The dust chamber of a robot vacuum has a lid that the user opens to empty it. Air leaking in there costs suction. This part seals the joint.

Datum: the robot's centre in plan, x rearward, y right; depths from the lid's underside.
- The lid's raised rim, 3 mm deep, runs from x 86.1 to 135 and y −67 to 67, with 21 mm radii at the two rear corners.
- The opening's edge stands 2 mm outside that rim all round. It is only 1.2 mm deep.
- At the front, from y −61.2 to 3.2, another seal closes the joint.
- Pressure difference up to 4,000 Pa, inward. The lid must close by hand.
- It stays on the lid; dust, and occasional rinsing.
- 100,000 a year.

The gap is upright, between rim and opening, so I seal it sideways. The lid's height then hardly matters, and the seal does not push the lid open against its snaps.

Soft closed-cell foam 3 mm wide fills the 2 mm gap and is squeezed by a third. That takes up moulding tolerance and still lets the lid go in by hand. Open-cell foam won't do: it would pass air and soak up water when rinsed. The sheet is 3 mm thick, as deep as the lid's rim, so the whole rim backs it and there is surface for the glue.

The strip follows the rim, with 21 mm radii inside and 24 mm outside at the rear corners. It is left open at the front between y −60.2 and 2.2, where its two ends meet the other seal. Each end is 1 mm longer than the space beside that seal, so that it presses on it. Ends at y −61.2 and 3.2 would only touch it, with no squeeze, and a strip cut or glued slightly short would leak there.

It is a flat outline of one thickness, so a steel-rule die cuts it from sheet in one stroke, and no mould is needed.

CAD program (CadQuery, mm):

```python
"""Lid gasket. Runs round the lid's raised rim (SPIGOT), from one side of the other seal (OUTLET_GASKET) to the other.
x and y are the robot's; z = 0 is the gasket's lower face, 3 mm under the lid's underside, and z points up."""

import cadquery as cq

SIDES = (-1, 1)
CASE_WALL = 1.8
THIN_WALL = 1.6
FACE_X = 80.5
DUCT_MOUTH = (-60, 2)
GASKET_T, FOAM_T = 2, 3  # the gap, and the foam that is squeezed into it
BIN_X = FACE_X + GASKET_T
DUST_X, DUST_Y, DUST_CORNER = 139, 71, 25
FILTER_X = 108
WELL_FRONT = BIN_X + THIN_WALL + GASKET_T


def rectangle(xs, ys):
    return cq.Workplane("XY").center(sum(xs) / 2, sum(ys) / 2).rect(abs(xs[1] - xs[0]), abs(ys[1] - ys[0]))


OUTLET_GASKET = (DUCT_MOUTH[1] - DUCT_MOUTH[0] - 2 * CASE_WALL, 6)


def dust_plan(by, front):
    plan = rectangle((front, DUST_X + by), (-DUST_Y - by, DUST_Y + by)).extrude(FOAM_T)
    return plan.edges("|Z and >X").fillet(DUST_CORNER + by)


LEDGE = 2
SPIGOT = LEDGE + GASKET_T
END_SQUEEZE = 1  # each end presses this far into the other seal

ends = [sum(DUCT_MOUTH) / 2 + s * (OUTLET_GASKET[0] / 2 + FOAM_T - END_SQUEEZE) for s in SIDES]

result = (
    dust_plan(FOAM_T - SPIGOT, WELL_FRONT - FOAM_T)
    .cut(dust_plan(-SPIGOT, WELL_FRONT))
    .cut(rectangle((0, FILTER_X), ends).extrude(FOAM_T))
)
```
